A 32 kg bench vacuum pump needs a base that carries it on rubber feet, or bolted to a rack. Take the datum on the floor under the middle of the base. The pump's foot rests at 18 mm height and takes four M8 screws from below, at x = -28 and 0, y = ±24. Four rubber feet, 25 mm across and 12 mm high, are stuck on at x = ±90, y = ±64. The rack has M8 holes at x = ±130, y = ±75; once bolted there, the pump must stand on metal and not on rubber. The rack leaves 310 x 190 mm. Floors may be oily, and 3,000 are needed a year.

The base fills the 18 mm under the pump, and the feet carry about 80 N each on average, so stiffness at low mass matters more than strength. At 3,000 a year a die casting in A380 suits it: a 280 x 170 mm tray with 4 mm top and walls, 5° draft, and ribs underneath that thin to 2.5 mm.

The feet and the M8 heads both seat at 12 mm height. An 8 mm screw head then stays 4 mm off the floor. The corners drop to ears 5 mm thick, which leave room for the rack screws' heads. Under each ear a 17 mm boss ends 1.5 mm above the floor. Standing free, the pump rests on rubber alone: 80 N on a 25 mm foot is 0.16 MPa, and rubber of 50 to 60 Shore A, at about 3 to 6 MPa in this shape, sinks 0.3 to 0.7 mm over its 12 mm. A gap of 0.5 mm could close under that; 1.5 mm leaves 0.8 mm or more, which also covers a foot that carries more than the average. Bolted down, the feet give 1.5 mm and the bosses bear; the rack screws then press each foot down with less than 400 N, which is little for an M8. All holes are cored at 9 mm with draft, so the part needs no drilling.

CAD program (build123d, mm):

```python
"""Baseplate."""

from build123d import *

DRAFT = 1.5
DIE_WALL = 4
BASE_L, BASE_W, BASE_UNDER, BASE_TOP = 280, 170, 3, 18
BASE_EAR, BASE_EAR_TOP, BASE_SEAT, BASE_DRAFT = (28, 22), 8, 12, 5
MOUNT_HOLES = [(x, y) for x in (-130, 130) for y in (-75, 75)]
BASE_SCREWS = [(x, y) for x in (-28, 0) for y in (-24, 24)]
PADS = [(x, y) for x in (-90, 90) for y in (-64, 64)]
BASE_RIBS, MOUNT_BOSS, MOUNT_GAP = (-70, -48, 20, 45, 70), 17, 1.5  # bolted down, the pads give until the bosses bear
WAYS = {"+X": (1, 0, 0), "-X": (-1, 0, 0), "+Y": (0, 1, 0), "-Y": (0, -1, 0), "+Z": (0, 0, 1), "-Z": (0, 0, -1)}


def side(way, level):
    """The plane at that coordinate, looking that way."""
    return Plane(Vector(WAYS["+" + way[1]]) * level, x_dir=WAYS["+Y" if way[1] == "X" else "+X"], z_dir=WAYS[way])


def on(plane, points):
    """Points of a piece as they fall on a plane."""
    return [tuple(plane.to_local_coords(Vector(p)))[:2] for p in points]


CENTRE = [(0, 0)]


def pad(plane, at, size, height, radius=0, taper=DRAFT):
    """Drafted bosses (size: a diameter) or blocks with round corners (size: two sides) that stand on a plane."""
    with BuildPart() as pads:
        with BuildSketch(plane):
            with Locations(*on(plane, at)):
                RectangleRounded(*size, radius) if radius else Circle(size / 2)
        extrude(amount=height, taper=taper)
    return pads.part


under, ceiling = side("+Z", BASE_UNDER), BASE_TOP - DIE_WALL
with BuildPart() as base:
    add(pad(under, CENTRE, (BASE_L, BASE_W), BASE_TOP - BASE_UNDER, 10, BASE_DRAFT))
    fillet(base.edges().group_by(Axis.Z)[-1], 2)
    ears = [p.position for p in GridLocations(BASE_L, BASE_W, 2, 2)]
    add(pad(side("-Z", BASE_TOP), ears, [2 * v + 2 for v in BASE_EAR], BASE_TOP - BASE_EAR_TOP, 7, BASE_DRAFT), mode=Mode.SUBTRACT)
    with BuildSketch(under) as cells:  # ribbed underside
        Rectangle(BASE_L - 2 * DIE_WALL, BASE_W - 2 * DIE_WALL)
        with Locations(*ears):
            Rectangle(*[2 * (v + DIE_WALL) for v in BASE_EAR], mode=Mode.SUBTRACT)
        with Locations(*[(x, 0) for x in BASE_RIBS]):
            Rectangle(2.5, BASE_W, mode=Mode.SUBTRACT)
        Rectangle(BASE_L, 2.5, mode=Mode.SUBTRACT)
        fillet(cells.vertices(), 4)
    extrude(amount=ceiling - BASE_UNDER, taper=BASE_DRAFT, mode=Mode.SUBTRACT)
    fillet(base.edges().filter_by_position(Axis.Z, ceiling - 0.01, ceiling + 0.01), 1.5)
    add(pad(side("-Z", ceiling), PADS, 28, ceiling - BASE_SEAT, taper=20))
    add(pad(side("-Z", ceiling), BASE_SCREWS, 18, ceiling - BASE_SEAT, taper=20))
    for d, taper, mode in ((MOUNT_BOSS, BASE_DRAFT, Mode.ADD), (9, -BASE_DRAFT, Mode.SUBTRACT)):
        add(pad(side("-Z", BASE_UNDER), MOUNT_HOLES, d, BASE_UNDER - MOUNT_GAP, taper=taper), mode=mode)
    for level, holes in ((BASE_UNDER, MOUNT_HOLES), (BASE_SEAT, BASE_SCREWS)):
        add(pad(side("+Z", level), holes, 9, BASE_TOP - level, taper=-3), mode=Mode.SUBTRACT)

result = base.part
```
